A magnet holds the lid of our fibre cleaver shut with 24 N. The user frees it with a lever: a bar between two arms. Design the right-hand arm; 6,000 a year.

Datum: the pivot axis and the lid's side face, lid shut, lever at rest. The pivot is a 4 mm shoulder, 3.7 mm long, under a 6.6 mm rim. The bar is a tube, 6.5 mm outside and 4 mm inside, glued on. Its centre is 13.9 mm in front and 3.6 mm above, and its end 1.2 mm out from the side face.

The deck lies 8.0 mm below the pivot. Lifting the bar by 45° must push the lid at least 3 mm off it. At rest the arm stops under the lid, whose underside is 0.5 mm above the pivot from 5.6 mm behind it. Raised, it stops on a flat of the lid, in line with a tangent to a 5 mm circle round the pivot; the flat runs from about 2.5 to 4.4 mm past the tangent point. Keep within 6 mm of the side face. A hard pull puts 25 N on the arm's bar end.

Arm, foot, hub and peg come in one ABS moulding, parted at the inner face.

The foot does the prising. Its sole clears the deck by 0.4 mm at rest, then rolls on an 8 mm radius that touches about 5.8 mm behind the pivot. Half the magnet's pull then needs 12 x 5.8/(13.7 + 5.8) ≈ 3.6 N at the bar, before friction. At 45° the toe reaches 11.7 mm below the pivot, so the lid is 3.7 mm up.

The foot's flat top, 0.5 mm above the pivot, is the rest stop. The straight back, tangent to the 5 mm hub radius, is the raised one.

The arm is 4.3 mm thick, sunk 2 mm inside a 1.1 mm rim. This evens the wall and takes the screw's rim. A 1.1 mm hub spaces it off the lid. The bar sits on a 3.8 x 4 mm peg, which sees about 25 x 2/5.4 = 9 MPa at its root.

CAD program (OpenSCAD, mm):

```openscad
/*
Right arm, at rest.

x runs outward from the arm's inner face, which stands 1.2 mm off the lid's side face; y runs to the rear and z up from the pivot axis.
*/

$fn = 96;
eps = 0.01;

DRAFT = 1;
PIVOT_Z = -0.5;
ARM_T = 4.3;
ARM_R = 5;
ARM_END_R = 3.7;
ARM_RIM = 1.1;
ARM_POCKET = 2;
ARM_REACH = 14.4;
ARM_ANGLE = 165.5;
ARM_EDGE_R = 0.4;
ARM_END = ARM_REACH * [cos(ARM_ANGLE), sin(ARM_ANGLE)];
ARM_FOOT = [[[-6.7, -1.8], 3], [[3.5, -7.6], 1.5], [[8, -7.6], 8], [[11, -5.8], 1.5], [[11, -PIVOT_Z], 1.5]];  // corner, its radius
ARM_BACK = ARM_ANGLE - 90 + asin((ARM_R - ARM_END_R) / ARM_REACH);  // the way that the arm's back faces
HUB_D = 7;
HUB_H = 1.1;
ARM_BORE = 4.2;
GRIP_PEG_D = 3.8;
GRIP_PEG_L = 4;
GRIP_CORE = 2.4;
GRIP_CORE_DEPTH = 4;

function unit(v) = v / norm(v);

// The point of a circle at an angle.
function polar(centre, r, angle) = centre + r * [cos(angle), sin(angle)];

function arc(centre, r, from, to) =
    let (n = ceil($fn * abs(to - from) / 360))
    [for (i = [0:n]) polar(centre, r, from + (to - from) * i / n)];

// The arc that rounds a corner; its radius is negative where the outline turns right.
function rounded(before, corner, after, radius) =
    let (
        u = unit(corner - before),
        v = unit(after - corner),
        turn = atan2(cross(u, v), u * v),
        start = atan2(u.y, u.x) - 90,
        r = sign(turn) * radius,
        centre = corner - r * tan(turn / 2) * u + r * [-u.y, u.x]
    )
    arc(centre, r, start, start + turn);

// Moves the sides of a counterclockwise outline inward, point for point.
function inset(outline, d) =
    let (n = len(outline))
    [for (i = [0:n - 1])
        let (
            p = outline[i],
            a = unit(p - outline[(i + n - 1) % n]),
            b = unit(outline[(i + 1) % n] - p)
        )
        p + d * [-a.y - b.y, a.x + b.x] / (1 + a * b)];

// Extrudes an outline; its walls lean in and its top edge is rounded.
module drafted(outline) {
    n = len(outline);
    steps = $fn / 8;
    edge_z = ARM_T - ARM_EDGE_R;
    edge_inset = edge_z * tan(DRAFT) + ARM_EDGE_R / cos(DRAFT);
    levels = [  // inset, height
        [0, 0],
        for (i = [0:steps])
            let (a = DRAFT + (90 - DRAFT) * i / steps)
            [edge_inset - ARM_EDGE_R * cos(a), edge_z + ARM_EDGE_R * sin(a)]
    ];
    top = (len(levels) - 1) * n;

    polyhedron(
        points = [for (level = levels) for (p = inset(outline, level[0])) [p.x, p.y, level[1]]],
        faces = [
            [for (i = [0:n - 1]) i],
            [for (i = [n - 1:-1:0]) top + i],
            for (k = [0:n:top - n]) for (i = [0:n - 1])
                let (j = (i + 1) % n)
                [k + i, k + n + i, k + n + j, k + j]
        ],
        convexity = 6
    );
}

heel = ARM_FOOT[0][0];

// A point on the slope from the heel to the next corner of the foot.
function sole(t) = heel + t * (ARM_FOOT[1][0] - heel);

// the hub and the arm's end, then the foot, which overlaps them
upper = concat(
    arc([0, 0], ARM_R, -30, ARM_BACK),
    arc(ARM_END, ARM_END_R, ARM_BACK, ARM_ANGLE + 90),
    rounded(polar(ARM_END, ARM_END_R, ARM_ANGLE + 90), heel, sole(0.6), ARM_FOOT[0][1]),
    [sole(0.6)]
);
foot_top = [0, -PIVOT_Z];
foot_last = len(ARM_FOOT) - 1;
foot = [
    sole(0.3),
    for (i = [1:foot_last])
        each rounded(
            ARM_FOOT[i - 1][0],
            ARM_FOOT[i][0],
            i < foot_last ? ARM_FOOT[i + 1][0] : foot_top,
            ARM_FOOT[i][1]
        ),
    foot_top
];

// sunk side, inside a rim
module pocket() {
    translate([0, 0, ARM_T - ARM_POCKET])
        linear_extrude(ARM_POCKET + eps, convexity = 4)
            difference() {
                offset(r = -ARM_RIM)
                    union() {
                        polygon(upper);
                        polygon(foot);
                    }
                // grip
                translate([ARM_END.x, 0])
                    square([2 * ARM_END_R, 2 * ARM_REACH], center = true);
            }
}

module arm() {
    difference() {
        union() {
            drafted(upper);
            drafted(foot);
        }
        pocket();
    }
}

module hub() {
    translate([0, 0, -HUB_H])
        cylinder(d = HUB_D, h = HUB_H + eps);
}

module peg() {
    translate([ARM_END.x, ARM_END.y, -GRIP_PEG_L])
        cylinder(
            r1 = GRIP_PEG_D / 2 - GRIP_PEG_L * tan(DRAFT / 2),
            r2 = GRIP_PEG_D / 2,
            h = GRIP_PEG_L + eps
        );
}

module core() {
    translate([ARM_END.x, ARM_END.y, ARM_T - GRIP_CORE_DEPTH])
        cylinder(
            r1 = GRIP_CORE / 2 - GRIP_CORE_DEPTH * tan(DRAFT),
            r2 = GRIP_CORE / 2,
            h = GRIP_CORE_DEPTH + eps
        );
}

module bore() {
    translate([0, 0, -HUB_H - eps])
        cylinder(d = ARM_BORE, h = HUB_H + ARM_T + 2 * eps);
}

// y and z, levels along x
rotate([90, 0, 90])
    difference() {
        union() {
            arm();
            hub();
            peg();
        }
        core();
        bore();
    }
```
